- Holds down the top of a suspension spring on a small robot and limits how far the wheel arm can rise.
- Datum: the top face of a fixed steel post, 10 mm across, with an M6 thread 20 mm deep in its end.
- The post passes through a 15 mm hole in the wheel arm. The arm's upper face lies 10 mm below the datum at rest, and 16.7 mm lower still when the wheel hangs free.
- The spring stands on the arm round the post: 32 mm outside, 23 mm inside, 90.5 mm long when free. At rest it must be held at 68 mm, so its upper end lies 58 mm above the datum.
- The arm must stop after rising about 9 mm.
- Spring force is 490 N at rest and 690 N at full rise. The stop takes a further 400 N or so.
- 400 a year, fitted with hand tools.

One turned piece does three jobs: it seats the spring, sets its length and stops the arm.

A 19 mm sleeve stands on the post and reaches 58 mm up to a flange 34 mm across. When the screw pulls the sleeve hard onto the post, the spring is at its 68 mm and nobody has to measure. The sleeve clears the coils by 2 mm all round. It is wider than the arm's 15 mm hole, so the rising arm lands on its lower end.

The flange is 4 mm thick. The spring presses about 4 mm outside the sleeve, which bends the flange to roughly 18 MPa at 690 N, little for 6061.

A 6.6 mm hole runs right through for a long M6 screw. With the wheel hanging, an 80 mm screw catches its thread before the spring is squeezed, so no spring compressor is needed.

CAD program (CadQuery, mm):

```python
"""Spring cap. Its screw draws the spring down until the sleeve stands on the post, whose top is z = 0."""

import cadquery as cq

PLATE_Z = 44
PLATE_T = 6
FLOOR_Z = PLATE_Z + PLATE_T
PIVOT_Z = 80
ARM_BAR = (-4, 18)
SPRING_OD = 32
SPRING_FITTED = 68
SPRING_Z = PIVOT_Z + ARM_BAR[1]
GUIDE_H = 58
SPRING_CAP_T = 4
CLEAR = {2: 2.4, 2.5: 2.9, 3: 3.4, 4: 4.5, 5: 5.5, 6: 6.6, 8: 9, 12: 13}

SPRING_CAP_H = SPRING_Z + SPRING_FITTED + SPRING_CAP_T - FLOOR_Z - GUIDE_H

r, under = SPRING_OD / 2 + 1, SPRING_CAP_H - SPRING_CAP_T

sleeve = cq.Workplane("XY").circle(9.5).extrude(under).faces("<Z").edges().chamfer(0.2)
flange = (
    cq.Workplane("XY")
    .workplane(offset=under)
    .circle(r)
    .extrude(SPRING_CAP_T)
    .faces("<Z").edges().chamfer(0.3)
    .faces(">Z").edges().chamfer(0.5)
)
cap = sleeve.union(flange).faces(">Z").workplane(origin=(0, 0, 0)).hole(CLEAR[6])

result = cap
```
